A small quadcopter drives each rotor through one gear stage. This part is the driven wheel on the rotor shaft. Heights count downward from the lower face of the shaft's lower ball bearing.

- Ratio 6:1. The acetal pinion has 10 teeth, module 0.3, 20 degrees, profile shift +0.4; it spans 5.3 to 8.7 mm, on a centre 10.5 mm away.
- Shaft: knurled to 2.2 mm from 0.9 mm down to its end at 9.5 mm; 1.99 mm above that.
- Bearing: inner ring 3.0 mm outside, outer ring from 4.24 mm. A fixed shield fills the gap from 3.1 mm outward, set back 0.2 mm from the rings' faces. Leave 0.1 mm of float below the inner ring.
- The motor holder's underside is at 5.0 mm; its bore round the shaft is 4.96 mm at its narrowest.
- Fixed posts begin 9.5 mm from the axis.
- Torque 9.4 mN m hovering, 16 mN m peak at 7,200 rpm. A blocked propeller stalls the motor, with up to 77 mN m on the wheel for 0.1 s, until the controller cuts the current. The wheel also passes 1.3 N of upward thrust to the inner ring.
- Outdoor air, dry to humid.
- 400,000 a year.

The ratio gives 60 teeth, and the standard centre distance gives a shift of -0.4 to match the pinion. Peak tooth force in flight is 16/9 = 1.8 N, light enough for plastic. A blocked propeller makes it 77/9 = 8.6 N. Acting 0.6 mm above a root 0.52 mm thick and 2 mm wide, that bends a lone tooth with about 57 MPa. Moist PA6 starts to yield near 45 MPa, but such a section folds only at 1.5 times that, 67 MPa: the teeth survive the 0.1 s, with little to spare. I mould the wheel in PA6, a different plastic from the pinion. Nylon swells in humid air, so the teeth are thinned by 0.1 mm and their roots cut deeper.

The face is 2 mm wide. A recess on each side leaves a 1 mm web, close to the thickness of the rim, and five 3 mm holes lighten it.

The hub is 9.1 mm long, so that it grips most of the knurl; its 2.11 mm bore is pressed on with 0.09 mm of interference. Its upper end is 3.7 mm across. It meets the bearing's inner ring, stays inside the outer one and 0.2 mm short of the shield, and so carries the thrust without a separate collar. A lead-in at the lower end starts the shaft straight.

The part in CadQuery (millimetres):

```python
"""Main gear. z points up, and the lower face of the shaft's lower bearing is at z = 5.5."""

import math
import cadquery as cq

MODULE = 0.3
GEAR_TEETH = 60
SHIFT = 0.4
DEDENDUM, BACKLASH = 1.4, 0.1  # room for the nylon wheel to swell
GEAR_Z, GEAR_FACE, GEAR_HUB_D = -2.6, 2, 3.8
SHAFT_Z = -4
GEAR_BORE = 2.11
BEARING_Z = (5.5, 23.5)
END_FLOAT = 0.2


def lean(height, degrees=1):
    return abs(height) * math.tan(math.radians(degrees))


def polar(radius, degrees):
    return radius * math.cos(math.radians(degrees)), radius * math.sin(math.radians(degrees))


def pin(d, root, tip, draft=1):
    """A round boss or hole along z, d across at its tip and wider toward its root."""
    return cq.Solid.makeCone(
        d / 2 + lean(tip - root, draft), d / 2, abs(tip - root),
        cq.Vector(0, 0, root), cq.Vector(0, 0, tip - root),
    )


def tooth_outline(teeth, shift, thinner=0):
    """Involute teeth of 20 degrees, with the middle of a tooth on +x."""
    pitch, pressure = MODULE * teeth / 2, math.radians(20)
    base, tip, root = pitch * math.cos(pressure), pitch + MODULE * (1 + shift), pitch - MODULE * (DEDENDUM - shift)
    involute = lambda a: math.tan(a) - a
    thick = (MODULE * (math.pi / 2 + 2 * shift * math.tan(pressure)) - thinner) / (2 * pitch) + involute(pressure)
    flank = [(r, math.degrees(thick - involute(math.acos(base / r)))) for r in (root, (root + tip) / 2, tip)]
    outline = cq.Workplane("XY", origin=(0, 0, GEAR_Z))
    for k in range(teeth):
        middle = 360 * k / teeth
        up, down = ([polar(r, middle + way * a) for r, a in flank] for way in (-1, 1))
        outline = outline.lineTo(*up[0]) if k else outline.moveTo(*up[0])
        outline = outline.threePointArc(up[1], up[2]).lineTo(*down[2]).threePointArc(down[1], down[0])
    return outline.close()


top, hub_top = GEAR_Z + GEAR_FACE, BEARING_Z[0] - END_FLOAT / 2
hub_bottom = SHAFT_Z + 0.3

holes = (
    cq.Workplane("XY", origin=(0, 0, GEAR_Z))
    .polarArray(4.7, 0, 360, 5)
    .circle(1.5)
    .extrude(GEAR_FACE)
)
bore = (
    cq.Workplane("XY", origin=(0, 0, hub_bottom - 0.1))
    .circle(GEAR_BORE / 2)
    .extrude(hub_top + 1 - (hub_bottom - 0.1))
)

result = (
    tooth_outline(GEAR_TEETH, -SHIFT, BACKLASH)
    .extrude(GEAR_FACE)
    .cut(pin(14.6, top, top - 0.5, 10))
    .cut(pin(14.6, GEAR_Z, GEAR_Z + 0.5, 10))
    .cut(holes)
    .union(pin(GEAR_HUB_D - 0.1, GEAR_Z + 1, hub_top, 0.6))
    .union(pin(GEAR_HUB_D, GEAR_Z + 1, hub_bottom))
    .cut(bore)
    .cut(pin(GEAR_BORE - 0.2, hub_bottom - 0.1, hub_bottom + 0.35, 45))  # lead-in for the shaft
)
```
